- Guides the sliding stem of a vacuum valve and keeps the bellows around it from bowing sideways under 1 bar inside. Datum: the sleeve's top end, depths downwards.
- Stem: stainless, 31.94 mm, stroke 42 mm. Its full diameter spans 44 to 96.5 mm depth when shut, 2 to 54.5 mm when open.
- Stem's keyway: 4 mm wide, full length, in line with one of the four M4 screws at the top. A pin in the sleeve runs in it: shank 5.04 mm, 3 mm long; tip 3.9 mm, reaching to 14.3 mm from the axis; up to 160 N sideways.
- Bellows: 41 mm bore, from 14 mm depth down.
- Poppet: rises to 63.5 mm depth.
- Top: clamped between a nut (31.94 mm spigot, 2 mm long) and a plate (40.1 mm bore, 57 mm recess at 2.5 mm depth) by four M4 screws on a 49 mm circle. It may not turn.
- Air must pass between stem and bellows; greased, 150 °C.

One tube can do both guiding jobs: its bore for the stem, its outside for the bellows. Tin bronze runs on a stainless stem without seizing, and the piece is turned from bar.

The bore is 32 mm, 0.03 mm a side on the stem. The outside is 40 mm, 0.5 mm a side in the bellows, with a 2 mm radius at the lower end so that the folds don't catch. At 62.5 mm long it stops 1 mm above the open poppet.

A rim, 50 mm across and 2.5 mm thick, is clamped at the top. The four 4.5 mm screw holes break through its edge, and these notches round the screws keep it from turning.

The pin's hole lies at 51.5 mm depth, within the band that the stem's full diameter covers at both ends of travel. It narrows from 5 to 4 mm, so the pin stops on a shoulder. A 2.5 mm breather above it, in line with the keyway, stays open in every position.

CAD program (CadQuery, mm):

```python
"""Guide sleeve. Its lower end is on z = 0 and its top end, from which the brief counts depths, at z = 62.5."""

import cadquery as cq

EDGE, BREAK = 0.5, 0.3  # chamfer or round on turned edges, and on those that stay crisp
CLAMP_GAP = 0.5  # under a screwed flange, so that it bears only on what it clamps
TOP_FLANGE_Z = 148
SEAT_Z = 47.5
TOP_FLANGE_T = 14.5
BONNET_Z = TOP_FLANGE_Z + TOP_FLANGE_T + CLAMP_GAP
BONNET_SPIGOT = 2
STROKE = 42
LIP_T = 0.5
LIP_GAP = 1.5
POPPET_T = 6.5
POPPET_H = POPPET_T + LIP_GAP + LIP_T
PLATE_TOP = BONNET_Z - BONNET_SPIGOT
STEM_Z = SEAT_Z + POPPET_H
SLEEVE_D, SLEEVE_BORE, SLEEVE_NOSE_R, SLEEVE_GAP = 40, 32, 2, 1
SLEEVE_RIM_D = 50
SLEEVE_RIM_T = 2.5
SLEEVE_Z = STEM_Z + STROKE + SLEEVE_GAP
SLEEVE_L = PLATE_TOP + CLAMP_GAP - SLEEVE_Z
NUT_SCREWS = 4
NUT_CIRCLE = 49
NUT_HOLE_D = 4.5
BREATHER_D = 2.5
SLEEVE_BREATHER_H = 45
PIN_D = 5
PIN_H = 11
PIN_SEAT_R = 16.8
KEYWAY_W = 4


bore, shoulder = SLEEVE_BORE / 2, SLEEVE_L - SLEEVE_RIM_T
sleeve = (
    cq.Workplane("XZ")
    .moveTo(bore + EDGE, 0)
    .lineTo(SLEEVE_D / 2 - SLEEVE_NOSE_R, 0)
    .tangentArcPoint((SLEEVE_NOSE_R, SLEEVE_NOSE_R), relative=True)
    .lineTo(SLEEVE_D / 2, shoulder)
    .lineTo(SLEEVE_RIM_D / 2 - BREAK, shoulder)
    .lineTo(SLEEVE_RIM_D / 2, shoulder + BREAK)
    .lineTo(SLEEVE_RIM_D / 2, SLEEVE_L)
    .lineTo(bore + EDGE, SLEEVE_L)
    .lineTo(bore, SLEEVE_L - EDGE)
    .lineTo(bore, EDGE)
    .close()
    .revolve(360, (0, 0, 0), (0, 1, 0))
)

nut_holes = (
    cq.Workplane("XY")
    .polarArray(NUT_CIRCLE / 2, 0, 360, NUT_SCREWS)
    .circle(NUT_HOLE_D / 2)
    .extrude(SLEEVE_L)
)
sleeve = sleeve.cut(nut_holes)

for d, height, floor in [(PIN_D, PIN_H, PIN_SEAT_R), (KEYWAY_W, PIN_H, 0), (BREATHER_D, SLEEVE_BREATHER_H, 0)]:
    cross_hole = cq.Workplane("XZ", origin=(0, floor, height)).circle(d / 2).extrude(-SLEEVE_D)
    sleeve = sleeve.cut(cross_hole)

result = sleeve
```
